Carries a loading arm's waist on a steel carriage top. Datum: waist axis, foot plane z = 0.

- Feet: M20 studs at (±316, ±246) and (±246, ±316); 20 mm pins at (−310, 310) and (310, −310).
- Reducer: 380 spigot; 440 flange seated at z = 225; sixteen M12 on 412. The turret turns above z = 298; the head of its stop screw sweeps round at radius 258, down to z = 278.
- Connector plate, 270 × 136: plane y = 384, centre z = 100; M6 at x = ±125, z = 45, 100, 155.
- Stop rod, 32 mm: tangent at radius 263, 62° from x, z = 251; thrust faces ±177 along it, 30 kN from the drive and 43 kN while a crush tube folds.
- Zero block, 112 × 50: flat 234 from the axis at 200°, z = 249.
- M16 drain union at (338, 0, 110).
- Neck plugs: two M10 set screws at 270° and 305°, z = 239.
- Foam strips on the carriage top close the 16 mm slots under the skirt, between the feet.
- Inside: cable lap, which reaches 262 from the axis.
- 12 kN weight; 11 kN m overturning at rest, 22 kN m at the shoulder drive's peak; powder. 60 a year.

A wide foot, a round reducer seat and side pads at several angles would take many welded pieces. At 60 a year a sand casting needs only a pattern and one core. Ductile iron is stiff, and takes the stop's blows.

The skirt narrows from 752 mm across to a 466 neck, with 16 mm walls round a hollow that holds the cable lap. Each corner has a tall pocket over its 32 mm thick foot, so the nuts can be reached. The highest stud tension from overturning is 22 kN m × 400 / 641,500 mm² = 13.7 kN, small for M20.

The reducer sits on a ledge 45 thick, tapped M12. The neck ends at z = 290, 8 under the turret. Two lugs, each 30 thick, carry the stop rod and are cast into the skirt, so the 43 kN goes straight into it.

The feet and lugs have 1.5° of draft. Feet, seat, stop bay, zero flat and connector face are milled.

The part in build123d (millimetres):

```python
"""Base."""

import math
from functools import cache
from types import SimpleNamespace as Sizes
from build123d import *

WAIST_HOME = 200  # where the zero block stands
DRAFT = 1.5
LEAD_IN = 1
STOCK = 4
CLEAR = {3: 3.4, 4: 4.5, 5: 5.5, 6: 6.6, 8: 9, 10: 11, 12: 13.5, 16: 17.5, 20: 22}  # ISO 273
WAIST_RV = Sizes(flange=440, spigot=380, hub=345, length=130, f0=45, f1=77, circle=412, n=16, m=12, out_circle=300, out_n=8, out_m=20, through=True, bore=130, ratio=35.6)
SKIRT = [(16, 376, 296), (70, 354, 284), (125, 330, 272), (170, 300, 260), (198, 264, 244), (216, 226, 222)]  # height, half width, corner radius
SKIRT_WALL, SKIRT_POCKET, NECK_D, NECK_TOP = 16, (327, 170), 466, 290  # each corner has a pocket over its foot: its middle and its radius
FOOT_IN, FOOT_OUT, FOOT_H, FOOT_R, FOOT_SPOT = 134, 364, 32, (60, 10), 48
FOOT_BOLTS = [(sx * x, sy * y) for x, y in ((316, 246), (246, 316)) for sx in (-1, 1) for sy in (-1, 1)]
FOOT_PINS = [(-310, 310), (310, -310)]
FOOT_PIN = (20, 22)
WAIST_FACE = 302
WAIST_LEDGE = WAIST_FACE - WAIST_RV.f1
LEDGE_UNDER, NECK_BORE = 180, WAIST_RV.flange + 2
NECK_PLUGS, ZERO_FLAT, ZERO_Z, ZERO_PAD = (270, 305), 234, 249, 116
ZERO_BLOCK = (112, 50, 25)
ZERO_SCREWS = [(x, y) for x in (-42, 42) for y in (-13, 13)]
ZERO_DOWELS = [(-22, 0), (22, 0)]
DOG = (40, 50, 66)
DOG_BACK = 27
DOG_TRAVEL = 42
DOG_HOLE = 32.5
DOG_R = 263
DOG_Z = 251
CRUSH_TUBE = (38, 2.5, 115)  # outside, wall, length: holds the drive's peak of 30 kN, folds at about 43 kN, takes 3.4 kJ over 80 mm, and is then renewed
STOP_LUG, STOP_WALL, STOP_TOP, STOP_FLOOR, STOP_CORNER = (30, 25), 22, 276, 225, 8  # a lug's thickness and reach past the rod
STRIKER_TURN = 42
DRAIN_AT = (338, 0, 110)
DRAIN_TILT = 25
PORT_Y, PORT_Z, PORT_W, PORT_H, PORT_WINDOW = 384, 100, 280, 150, (220, 100)  # connector plate at the back
PORT_SCREWS = [(x, y) for x in (-125, 125) for y in (-55, 0, 55)]
X = Vector(1, 0, 0)
Y = Vector(0, 1, 0)
DOWN = (Align.CENTER, Align.CENTER, Align.MAX)
FLIP = Rot(180, 0, 0)
TAPER = math.tan(math.radians(DRAFT))


def seat(point, out):
    """A place on a face: its z points out of the metal."""
    return Plane(point, x_dir=Y if abs(out.X) > 0.9 else X, z_dir=out).location


def ring(place, count, across, start=0.5):
    """Places on a bolt circle; start counts in pitches."""
    return [place * Rot(0, 0, 360 * (k + start) / count) * Pos(across / 2, 0) for k in range(count)]


def spots(place, points):
    return [place * Pos(*p) for p in points]


def corners(w, h):
    return [(sx * w / 2, sy * h / 2) for sx, sy in ((1, 1), (-1, 1), (-1, -1), (1, -1))]


def bore(places, d, depth, over=0):
    """Holes from each place into the metal; over clears what stands above it."""
    with Locations(*[p * Pos(0, 0, over) for p in (places if isinstance(places, list) else [places])]):
        Cylinder(d / 2, depth + over, align=DOWN, mode=Mode.SUBTRACT)


def fit(place, d, depth):
    """A seat with its lead-in."""
    add(place * turned([(0, 0), (d / 2 + LEAD_IN, 0), (d / 2, -LEAD_IN), (d / 2, -depth), (0, -depth)]), mode=Mode.SUBTRACT)


def easy(d):
    """The milled seat for a pilot of size d, which slides in at either limit of both."""
    return d + (0.2 if d > 300 else 0.1)


def pocket(place, w, h, over, r=11):
    """A milled seat with round corners: all that stands above the place is cleared."""
    add(place * prism(rounded_rect(w, h, r), 0, over), mode=Mode.SUBTRACT)


def block(x0, x1, y0, y1, z0, z1):
    return Solid.make_box(x1 - x0, y1 - y0, z1 - z0, Plane((x0, y0, z0)))


def drum(d, z0, z1):
    return Solid.make_cylinder(d / 2, z1 - z0, Plane((0, 0, z0)))


def outline(points):
    return Face(Wire.make_polygon([(*p, 0) for p in points]))


def prism(face, z0, z1):
    return Solid.extrude(Pos(0, 0, z0) * face, (0, 0, z1 - z0))


def turned(profile):
    return Solid.revolve(Plane.XZ * outline(profile), 360, Axis.Z)


def band_normal(a, b):
    """Which way, in degrees, a band faces between two circles (x, y, r)."""
    return math.degrees(math.atan2(b[1] - a[1], b[0] - a[0]) - math.acos((a[2] - b[2]) / math.dist(a[:2], b[:2])))


def wrap(circles, less=0):
    """The outline of a band laid round circles (x, y, r), listed anticlockwise; one with a negative r presses on it from outside."""
    circles = [(x, y, r - less) for x, y, r in circles]
    pairs = list(zip(circles, circles[1:] + circles[:1]))
    out = [math.radians(band_normal(a, b)) for a, b in pairs]
    on = lambda c, t: (c[0] + c[2] * math.cos(t), c[1] + c[2] * math.sin(t), 0)
    edges = []
    for (a, b), before, t in zip(pairs, out[-1:] + out, out):
        edges += [Edge.make_three_point_arc(on(a, before), on(a, before + ((t - before) % math.tau - math.tau * (a[2] < 0)) / 2), on(a, t)), Edge.make_line(on(a, t), on(b, t))]
    return Face(Wire(edges))


def rounded_rect(w, h, r):
    return wrap([(x, y, r) for x, y in corners(w - 2 * r, h - 2 * r)])


def rounded(x0, x1, y0, y1, r):
    """The circles in the corners of a rectangle."""
    return [(x1 - r, y1 - r, r), (x0 + r, y1 - r, r), (x0 + r, y0 + r, r), (x1 - r, y0 + r, r)]


def drafted(circles, z0, z1, edge=0, less=0):
    """A cast body that narrows from its outline at z0 toward z1, where its edge is rounded."""
    solid = Solid.extrude_taper(Pos(0, 0, z0) * wrap(circles, less), (0, 0, z1 - z0), DRAFT) if z1 > z0 else drafted(circles, -z0, -z1, 0, less).mirror(Plane.XY)
    return solid.fillet(edge, solid.edges().group_by(Axis.Z)[-1 if z1 > z0 else 0]) if edge else solid


FOOT = [rounded(FOOT_IN, FOOT_OUT, FOOT_IN, FOOT_OUT, FOOT_R[k > 0])[k] for k in range(4)]
HOME = Rot(0, 0, WAIST_HOME - 180)
PORT, ZERO_SEAT = seat((0, PORT_Y, PORT_Z), Y), HOME * seat((-ZERO_FLAT, 0, ZERO_Z), -X)  # on this, y points down
DOG_PLACE = Rot(0, 0, WAIST_HOME + STRIKER_TURN + 90) * Pos(0, DOG_R, DOG_Z)  # x along the rod, y outward
LUG_FACE, DOG_WALL = DOG[0] / 2 + DOG_TRAVEL + CRUSH_TUBE[2], -DOG_BACK - 0.5
DOG_ROD_L, DOG_BAY = 2 * (LUG_FACE + STOP_LUG[0]), (2 * LUG_FACE, 80)
DOG_BAY_AT = DOG_PLACE * Pos(0, DOG_WALL + DOG_BAY[1] / 2, STOP_FLOOR - DOG_Z)
LUG_HOLES = [DOG_PLACE * seat((s * (DOG_ROD_L / 2 + 2), 0, 0), X * s) for s in (1, -1)]
DOG_SCREW_XS = [s * (LUG_FACE + STOP_LUG[0] / 2) for s in (1, -1)]
DOG_SCREWS = [DOG_PLACE * Pos(x, 0, STOP_TOP - DOG_Z) for x in DOG_SCREW_XS]
DRAIN_PLACE = Pos(*DRAIN_AT) * Rot(0, 90 - DRAIN_TILT, 0)
NECK_PLUG_PLACES = [Rot(0, 0, turn) * seat((NECK_D / 2 + 2, 0, WAIST_LEDGE + 14), X) for turn in NECK_PLUGS]


def skirt(rows):
    return Solid.make_loft([(Pos(0, 0, z) * rounded_rect(2 * w, 2 * w, r)).outer_wire() for z, w, r in rows])


def corner_pockets(z, wall=0):
    """The pockets in the skirt's four corners, from z up; with wall, as they stand in the room inside."""
    at, r = SKIRT_POCKET
    cone = Solid.make_cone(*[r + wall + (h - FOOT_H) * TAPER for h in (z, NECK_TOP)], NECK_TOP - z, Plane((at, at, z)))
    return [Rot(0, 0, 90 * k) * cone for k in range(4)]


@cache
def base_skin():
    under = SKIRT[0][0]
    foot, top, back = FOOT_H - DOG_Z, STOP_TOP - DOG_Z, DOG_WALL - STOP_WALL
    lugs = [(LUG_FACE - STOCK, DOG_ROD_L / 2), (-DOG_ROD_L / 2, STOCK - LUG_FACE)]
    with BuildPart() as skin:
        add(skirt(SKIRT))
        add(corner_pockets(under), mode=Mode.SUBTRACT)
        add([DOG_PLACE * drafted(rounded(x0, x1, back, STOP_LUG[1], 5), foot, top, less=(foot - top) * TAPER) for x0, x1 in lugs])
        add(DOG_PLACE * drafted(rounded(-LUG_FACE - 10, LUG_FACE + 10, back + 1, DOG_WALL + STOCK, 5), foot, top, less=(foot - top) * TAPER))
        add(turned([(0, LEDGE_UNDER), (NECK_D / 2 + 3, LEDGE_UNDER), (NECK_D / 2, NECK_TOP + STOCK), (0, NECK_TOP + STOCK)]))
        with PolarLocations(0, 4):
            add(drafted(FOOT, under, FOOT_H + STOCK, 6).fuse(drafted(FOOT, under, -STOCK)))
        add(HOME * drafted([(x - ZERO_FLAT + 8, y, 4) for x, y in corners(20, ZERO_PAD - 8)], SKIRT[-2][0], ZERO_Z + ZERO_BLOCK[1] / 2 + 2))
        add(drafted([(x, y + PORT_Y + STOCK + 2 - 75, 12) for x, y in corners(PORT_W + 4, 126)], under, PORT_Z + PORT_H / 2 + 8, 8))
    return skin.part


@cache
def base_room():
    under, neck, ledge = SKIRT[0][0], NECK_BORE / 2 - STOCK, WAIST_RV.spigot / 2 - STOCK
    with BuildPart() as room:
        add(skirt([(-STOCK - 30, 364, 282), *[(z, w - SKIRT_WALL, r - SKIRT_WALL) for z, w, r in SKIRT[1:3]], (LEDGE_UNDER, 266, 236)]))
        add(corner_pockets(-50, SKIRT_WALL), mode=Mode.SUBTRACT)
        add([block(-PORT_W / 2 + 8, PORT_W / 2 - 8, 200, PORT_Y - 18, under + 14, PORT_Z + PORT_H / 2 - 10), PORT * prism(rounded_rect(*PORT_WINDOW, 11), -25, 30)])
        add(turned([(0, 100), (ledge, 100), (ledge, WAIST_LEDGE + STOCK), (neck, WAIST_LEDGE + STOCK), (neck, NECK_TOP + 40), (0, NECK_TOP + 40)]))
    return room.part


with BuildPart() as base:
    add(base_skin())
    add(base_room(), mode=Mode.SUBTRACT)
    add([block(-500, 500, -500, 500, -20, 0), drum(600, NECK_TOP, NECK_TOP + 20)], mode=Mode.SUBTRACT)
    fit(Pos(0, 0, NECK_TOP), NECK_BORE, NECK_TOP - WAIST_LEDGE)
    fit(Pos(0, 0, WAIST_LEDGE), easy(WAIST_RV.spigot), WAIST_LEDGE - LEDGE_UNDER + 1)
    bore(ring(Pos(0, 0, WAIST_LEDGE), WAIST_RV.n, WAIST_RV.circle), WAIST_RV.m, WAIST_LEDGE - LEDGE_UNDER)
    bore(spots(Pos(0, 0, FOOT_H), FOOT_BOLTS), FOOT_SPOT, 0, over=STOCK)
    bore(spots(Pos(0, 0, FOOT_H), FOOT_BOLTS), CLEAR[20], FOOT_H)
    pocket(PORT, PORT_W + 60, PORT_H + 40, 20)
    bore(spots(PORT, PORT_SCREWS), 6, 14)
    add(HOME * block(-ZERO_FLAT - 10, -ZERO_FLAT, -70, 70, ZERO_Z - ZERO_BLOCK[1] / 2, NECK_TOP), mode=Mode.SUBTRACT)
    bore(spots(ZERO_SEAT, ZERO_SCREWS), 10, 19)
    bore(spots(ZERO_SEAT, ZERO_DOWELS), 10, 15)
    bore(NECK_PLUG_PLACES, 10, 16)
    for at in FOOT_PINS:
        fit(Pos(*at) * FLIP, FOOT_PIN[0], FOOT_PIN[1] + 3)
    bore(DRAIN_PLACE, 16, SKIRT_WALL + 4)
    pocket(DOG_BAY_AT, *DOG_BAY, STOP_TOP - STOP_FLOOR, STOP_CORNER)
    bore(LUG_HOLES, DOG_HOLE, STOP_LUG[0] + 2)
    bore(DOG_SCREWS, CLEAR[10], STOP_TOP - DOG_Z)
    bore(DOG_SCREWS, 10, 68)

result = base.part
```
